- Holds a fibre socket and two lenses on one axis, so that laser light leaves as a parallel beam.
- Datum: rear end face; z forward. The fibre's tip lies at z = 2.
- Socket: spigot 14 mm, 6 mm long, enters from the rear.
- Light: 1064 nm, up to 300 W, NA 0.12; a cone of NA 0.16 must pass whole.
- Lenses: two of 12 mm diameter, 2.35 mm thick at the edge, with a 2 mm ring between. The first rests at z = 19.
- A retaining ring, M14 × 0.5 and 8 mm long with a 2 mm plain nose of 11.8 mm, presses on the second from the front.
- Outside: slides into an 18 mm bore, 34 mm deep. A set screw bears on it at z = 18.
- Vibration from a moving arm.
- 200 a year.

Fibre and lenses have to share an axis, so one turned piece takes both. The outside, lens seat and thread are cut in one chucking; the socket's seat follows from the other end. It is 6061, anodised black against wear and corrosion. The usual black dye reflects much of the light at 1064 nm, so the finish does not count as a trap for stray light; the openings are kept wider than the cone instead.

The outside is 17.96 mm, a close sliding fit, and 34 mm long to fill the bore. The socket's seat is 14 mm and 7 mm deep, so the spigot does not bottom.

A shoulder at z = 19 locates the first lens. Its 10 mm opening is wide enough: at NA 0.16 the cone there measures 2 × 17 × 0.16 = 5.4 mm. The lens bore is 12.06 mm.

Behind the stack, at z = 25.7, a 2 mm relief ends the M14 thread, so the ring can press on the glass before it runs out of thread. Friction alone would not hold the ring against the arm's vibration, for warm aluminium outgrows the glass and eases its grip: over 4.7 mm of silica, 40 K opens 4.7 × 0.000023 × 40 = 0.004 mm. Once tight, the ring therefore gets a drop of low-outgassing adhesive on its thread at the front end, clear of the lens. The adhesive does not take up those 0.004 mm, but it keeps the ring from turning, so the grip returns as the barrel cools. The ring ends at z = 33.7, 0.3 mm inside the barrel, and the drop must stay below the end face, or the barrel will not go home in its bore. The wall is 1.9 mm at its thinnest and at least 2.95 mm under the set screw.

The model, in build123d:

```python
"""Collimator barrel."""

import math
from collections import namedtuple
from functools import cache
from build123d import *

LEAD_IN = 0.5
PILOT_PLAY = 0.04
SOCKET_FLANGE = (26, 21, 4)
SOCKET_SPIGOT = (14, 6)
SOCKET_THREAD, FERRULE = (11, 9), (4, 15)  # D80 fibre connector: coupling nut M11 x 1, ferrule 4
OPTIC_D = 18
COLLIMATOR_L = 34
COLLIMATOR_FOCUS = 17
COLLIMATOR_SPACER = 2
COLLIMATOR_THREAD = 14
Lens = namedtuple("Lens", "d t radii clear")
COLLIMATOR_LENS = Lens(12, 3, (0, -18), (9.6, 9.6))


def outline(points, discs=(), blend=0):
    """A face through points (x, y, corner radius), joined to discs (x, y, r) by a blend."""
    if sum(a[0] * b[1] - a[1] * b[0] for a, b in zip(points, [*points[1:], points[0]])) < 0:
        points = points[::-1]
    with BuildSketch(mode=Mode.PRIVATE) as shape:
        Polygon(*[p[:2] for p in points], align=None)
        for x, y, r in (p for p in points if len(p) > 2 and p[2]):
            fillet(shape.vertices().sort_by_distance((x, y, 0))[0], r)
        for x, y, r in discs:
            inward = shape.face().center() - Vector(x, y)
            with Locations(Location((x, y), math.degrees(math.atan2(inward.Y, inward.X)))):
                Circle(r)
        if blend:
            ways = lambda v: [e.tangent_at(Vector(v)) for e in shape.edges() if e.distance_to(v) < 1e-5]
            fillet([v for v in shape.vertices() if len(w := ways(v)) == 2 and abs(w[0].dot(w[1])) < 0.9999
                    and any(abs(math.hypot(v.X - x, v.Y - y) - r) < 1e-4 for x, y, r in discs)], blend)
    return shape.face()


def turned(points, plane=Plane.XY, mode=Mode.ADD):
    """Revolves a profile (r, z, corner radius) about the plane's normal."""
    side = Plane(plane.origin, x_dir=plane.x_dir, z_dir=-plane.y_dir)
    return revolve(side * outline(points), Axis(plane.origin, plane.z_dir), mode=mode)


def lens_lands(lens):
    """Where the two lands lie, from the middle of the first face."""
    return [z + (r - math.copysign(math.sqrt(r ** 2 - clear ** 2 / 4), r) if r else 0) for z, r, clear in zip((0, lens.t), lens.radii, lens.clear)]


def lens_edge(lens):
    first, second = lens_lands(lens)
    return second - first


SOCKET_END = -SOCKET_FLANGE[2] - SOCKET_THREAD[1]
COLLIMATOR_SEAT = SOCKET_END + FERRULE[1] + COLLIMATOR_FOCUS
COLLIMATOR_STACK = COLLIMATOR_SEAT + 2 * lens_edge(COLLIMATOR_LENS) + COLLIMATOR_SPACER


def collimator_profile():
    """It takes the socket's spigot too, so that fibre and lenses sit in one turned piece."""
    r, seat, thread, socket, depth = (OPTIC_D - PILOT_PLAY) / 2, COLLIMATOR_LENS.d / 2 + 0.03, COLLIMATOR_THREAD / 2, SOCKET_SPIGOT[0] / 2, SOCKET_SPIGOT[1] + 1
    return [(socket + LEAD_IN, 0), (r - LEAD_IN, 0), (r, LEAD_IN), (r, COLLIMATOR_L - LEAD_IN), (r - LEAD_IN, COLLIMATOR_L), (thread, COLLIMATOR_L), (thread, COLLIMATOR_STACK + 2),
            (thread + 0.1, COLLIMATOR_STACK + 2), (thread + 0.1, COLLIMATOR_STACK), (seat, COLLIMATOR_STACK), (seat, COLLIMATOR_SEAT), (5, COLLIMATOR_SEAT), (5, depth), (socket, depth), (socket, LEAD_IN)]


@cache
def make_collimator_barrel():  # thread M14 x 0.5; adhesive at its front end locks the retaining ring
    with BuildPart() as barrel:
        turned(collimator_profile())
    return barrel.part


result = make_collimator_barrel()
```
